Two of these rods carry a locating pin's holder out of a pneumatic unit and back over 40 mm, through bushes bored 16 F7, a seal and a wiper. Heights are from the rod's foot when retracted: the foot enters a 15.2 mm piston seat 1.5 mm deep and takes an M8 screw reaching 13 mm in; the seal ends at 47 mm, the bushes cover 54.5 to 79.5 and 92.5 to 102.5 mm, and the block's top is at 105 mm. The 40 mm high holder bolts on with M6 screws at 118 and 144 mm and a 6 mm dowel at 131 mm, its top edge at 151.5 mm; inductive coils 0.4 mm from the rod must detect it at 51 mm retracted and, extended, at 49.3 mm. Each rod takes 320 N endwise and 50 N sideways at the dowel, amid spatter; 4,000 yearly.

Ground, hard-chromed C45 bar arrives with the surface that the bushes and seal need, and spatter sticks poorly to chrome. I leave its 16 h7 diameter alone and only turn the ends and waist, then mill the holder's seat.

The coils need a change in the steel, so a waist 14 mm across runs from 47.2 to 53.2 mm. It starts just beyond the seal. Being turned all round, it works in any rotation, and its 25 degree ramps slide through the bush without a sharp edge. Bending there stays below 50 × 73.5 / 269 = 14 MPa.

The foot is 15 mm across with a 20 degree ramp, so it opens the seal's lips gently.

At the top, a flat 42.5 mm long lies 3 mm behind the axis and seats the holder. Two 6.6 mm holes pass the screws, whose heads sit in 12 mm spot faces in front. Nine millimetres of steel remain under them.

The part in CadQuery (millimetres):

```python
"""Rod."""

import math
import cadquery as cq

STROKE = 40
ROD_D = 16
LEAD_IN = 0.3
M8 = (8, 1.25, 6.8)
DRILL_POINT = 140
CAP_H = 14.5
SPIGOT_H = 1
BARREL_SHOWN = 31.5
PISTON_T = 8.5
FOOT_SEAT_DEPTH = 1.5
STOP_GAP = 1
BLOCK_Z = CAP_H + BARREL_SHOWN
SPIGOT_Z = CAP_H + SPIGOT_H
PISTON_Z = SPIGOT_Z + STOP_GAP
ROD_Z = PISTON_Z + PISTON_T - FOOT_SEAT_DEPTH
BLOCK_H = 82.5
ROOF_Z = PISTON_Z + PISTON_T + STROKE + STOP_GAP - BLOCK_Z
CUP_GROOVE_W = 3.5
CUP_LAND = 1
ROD_PROUD, ROD_CHAMFER = 46.5, 0.4
ROD_L = BLOCK_Z + BLOCK_H + ROD_PROUD - ROD_Z
HOLDER_FLAT_Y, HOLDER_FLAT_L = 3, 42.5  # on the back
HOLDER_TOP, HOLDER_PITCH, HOLDER_HOLE_D, HOLDER_SEAT_D, HOLDER_SEAT_Y, HOLDER_DOWEL_D = 7.5, 26, 6.6, 12, -6, 6
HOLDER_DOWEL_Z = ROD_L - HOLDER_TOP - HOLDER_PITCH / 2
HOLDER_HOLE_ZS = (HOLDER_DOWEL_Z - HOLDER_PITCH / 2, HOLDER_DOWEL_Z + HOLDER_PITCH / 2)
WAIST_D, WAIST_L, WAIST_RAMP, WAIST_CLEAR = 14, 6, 25, 0.2  # the sensor's target; at each end of the stroke it stands just under a bush
WAIST_Z = BLOCK_Z + ROOF_Z + CUP_LAND + CUP_GROOVE_W + WAIST_CLEAR - ROD_Z
FOOT_D, FOOT_RAMP, FOOT_THREAD, FOOT_DRILL = 15, 20, 15, 18  # the foot is thinner than the seals' lips, and leads the rod through them


def lean(depth, angle):
    """How far a drafted wall moves over a depth."""
    return depth * math.tan(math.radians(angle))


def turned(points):
    """A solid of revolution about z through (radius, z) points."""
    return cq.Workplane("XZ").polyline(points).close().revolve(360, (0, 0), (0, 1))


def blind_hole(d, depth, drill_d, drill_depth, point=DRILL_POINT):
    """Cutter for a tapped or reamed blind hole with its lead-in and its drilled end, down from z = 0."""
    tip = drill_depth + lean(drill_d / 2, 90 - point / 2)
    return turned([(0, 0), (d / 2 + LEAD_IN, 0), (d / 2, -LEAD_IN), (d / 2, -depth), (drill_d / 2, -depth), (drill_d / 2, -drill_depth), (0, -tip)])


def tapped_hole(thread, depth, drill_depth, point=DRILL_POINT):
    return blind_hole(thread[0], depth, thread[2], drill_depth, point)


def foot_profile():
    """(radius, z) from the foot's face up to the full diameter."""
    r, foot = ROD_D / 2, FOOT_D / 2
    return [(foot - LEAD_IN, 0), (foot, LEAD_IN), (foot, FOOT_SEAT_DEPTH), (r, FOOT_SEAT_DEPTH + lean(r - foot, 90 - FOOT_RAMP))]


def waist_profile():
    """(radius, z) through the waist, which has a ramp at each end for the bush and the wiper."""
    r, waist = ROD_D / 2, WAIST_D / 2
    ramp = lean(r - waist, 90 - WAIST_RAMP)
    return [(r, WAIST_Z), (waist, WAIST_Z + ramp), (waist, WAIST_Z + WAIST_L - ramp), (r, WAIST_Z + WAIST_L)]


r = ROD_D / 2
rod = turned([(0, 0), *foot_profile(), *waist_profile(), (r, ROD_L - ROD_CHAMFER), (r - ROD_CHAMFER, ROD_L), (0, ROD_L)])
rod = rod.cut(tapped_hole(M8, FOOT_THREAD, FOOT_DRILL).rotate((0, 0, 0), (1, 0, 0), 180))

# Flat on the back for the pin holder
rod = rod.cut(
    cq.Workplane("XY", origin=(0, HOLDER_FLAT_Y, ROD_L - HOLDER_FLAT_L))
    .box(ROD_D, ROD_D, HOLDER_FLAT_L, centered=(True, False, False))
)

# Two seats for ISO 4762 M6 screws and a 6 H7 dowel hole
front = cq.Workplane("XZ", origin=(0, -r, 0))
rod = (
    rod.copyWorkplane(front)
    .pushPoints([(0, z) for z in HOLDER_HOLE_ZS])
    .cboreHole(HOLDER_HOLE_D, HOLDER_SEAT_D, r + HOLDER_SEAT_Y)
)
rod = rod.copyWorkplane(front).pushPoints([(0, HOLDER_DOWEL_Z)]).hole(HOLDER_DOWEL_D)

result = rod
```
